We need an upright wall that ties two frame decks together at the end of a drone's battery bay. The decks lie 48 mm apart, face to face. Measure along the wall from its middle.

Long M5 bolts run from deck to deck at ±60 mm, each tightened to about 5 kN. M5 x 12 screws come in through the 3 mm decks at ±20 mm, from above and below. Two side walls, 10 mm thick and centred at ±72 mm, end 0.5 mm short of its inner face, and it should cover their ends. There is 14 mm of room for its thickness, between the battery tray and an arm's socket. The arm behind it lifts 400 N, which the wall passes on as shear. Outdoor use. Make 200 a year, two per aircraft.

The thickness has two limits: the 14 mm gap, and a 5.5 mm bolt hole running through the wall from edge to edge. I take 10 mm plate in 6061-T6. It leaves 2.25 mm of metal on each side of the hole, and 2 mm of air on each side of the wall.

The length is 154 mm, which just covers the side walls. Metal is needed only where bolts and screws stand, so I keep pillars there, at least 14 mm wide, and cut three windows of 26 x 30 mm between them. They save 56 g of 200. The end pillars are 24 mm wide, so a 5 kN bolt presses them with 23 MPa. The windows' 10 mm corners keep the shear path smooth.

The deck screws reach 9 mm into the edge, and I tap 12 mm. A laser cuts the outline, then the edges are drilled and tapped, and the piece is anodised.

CAD program (OpenSCAD, mm):

```openscad
// Cross web.

$fn = 96;
eps = 0.01;

CLEAR_M5 = 5.5;  // ISO 273 medium clearance hole
BLOCK_H = 48;
BLOCK_THREAD = 12;
THREAD_D = 5;
WEB_T = 10;
WEB_PILLAR = 14;
WEB_WINDOW = 30;
WEB_WINDOW_R = 10;
SIDE_WEB_X = 72;
CROSS_WEB_BOLT = 60;
CROSS_WEB_SCREW = 20;
CROSS_WEB_L = 2 * SIDE_WEB_X + WEB_T;

module rounded_rectangle(width, height, r) {
    offset(r = r)
        square([width - 2 * r, height - 2 * r], center = true);
}

// Drawn flat; a window lies between each two pillars.
module web_outline(length, bolt, screw) {
    pillars = [-bolt, -screw, screw, bolt];
    difference() {
        square([length, BLOCK_H], center = true);
        for (i = [0 : len(pillars) - 2]) {
            left = pillars[i];
            right = pillars[i + 1];
            translate([(left + right) / 2, 0])
                rounded_rectangle(right - left - WEB_PILLAR, WEB_WINDOW, WEB_WINDOW_R);
        }
    }
}

module cross_web(length, bolt, screw) {
    edge = BLOCK_H / 2;
    middle = WEB_T / 2;
    difference() {
        linear_extrude(height = WEB_T)
            web_outline(length, bolt, screw);
        for (side = [1, -1]) {
            translate([side * bolt, 0, middle])
                rotate([90, 0, 0])
                    cylinder(h = BLOCK_H + 2 * eps, d = CLEAR_M5, center = true);
            for (x = [screw, -screw])
                translate([x, side * (edge - BLOCK_THREAD), middle])
                    rotate([-side * 90, 0, 0])
                        cylinder(h = BLOCK_THREAD + eps, d = THREAD_D);
        }
    }
}

cross_web(CROSS_WEB_L, CROSS_WEB_BOLT, CROSS_WEB_SCREW);
```
